A castor's rocker pulls a spring rod downward through the web at its tail. This part sits on the rod's lower end, under the web, and takes that pull.

- Rod: 14 mm diameter, steel. It stays upright while the rocker tilts by up to 9.5 degrees.
- Rocker tail: a folded channel, open downward. Its cheeks are 62.6 mm apart inside, and the bends have a 7 mm inside radius. The rod passes through a 16 mm hole midway across the web.
- Pull: 6.8 kN at the wheel, 52.5 mm from the pivot, against the rod at 67 mm, gives 6.8 x 52.5 / 67 = 5.3 kN.
- A nut at the top of the rod sets the spring. The rod must not turn with it by more than 5 degrees.
- Yearly need: 1,600, for use near the floor in damp and grit.

The web tilts while the rod stays upright, so the part between them has to rock. A round bar lying across the web does that by rolling on its underside.

It is 61 mm long, 0.8 mm short of each cheek. If the rod starts to turn, the square ends meet the cheeks after about 4 degrees. A bar short enough to fit between the bends, 48 mm, would spin freely.

A step 6.5 mm long and 7.5 mm deep at each end clears the bends.

At worst half the pull acts at the edge of each step, 24 mm out: 2.66 kN x 24 mm = 64 Nm. Beside the 14 mm rod hole, a 25 mm bar then sees about 180 MPa, which suits S355. A 20 mm bar would see over 700 MPa.

The bar is sawn, then milled and drilled in one set-up. It is welded to the rod and zinc-plated.

CAD program (CadQuery, mm):

```python
"""Rod anchor. Rocks under the rocker's web and spreads the rod's pull to its cheeks, which meet its square ends and keep the rod from turning.
Drawn with its length along Z; the stepped side, which faces up to the web, is toward -Y"""

import cadquery as cq

SIDES = (-1, 1)
ROD_D = 14
ANCHOR_D, ANCHOR_L, ANCHOR_STEP = 25, 61, (6.5, 7.5)  # a step at each end, length and depth, clears the rocker's bends

length, depth = ANCHOR_STEP
steps = (
    cq.Workplane("YZ")
    .pushPoints([((depth - ANCHOR_D) / 2, s * (ANCHOR_L - length) / 2) for s in SIDES])
    .rect(depth, length)
    .extrude(ANCHOR_D, both=True)
)
rod_hole = cq.Workplane("XZ").circle(ROD_D / 2).extrude(ANCHOR_D, both=True)

anchor = (
    cq.Workplane("XY")
    .circle(ANCHOR_D / 2)
    .extrude(ANCHOR_L / 2, both=True)
    .cut(steps)
    .cut(rod_hole)
)

result = anchor
```
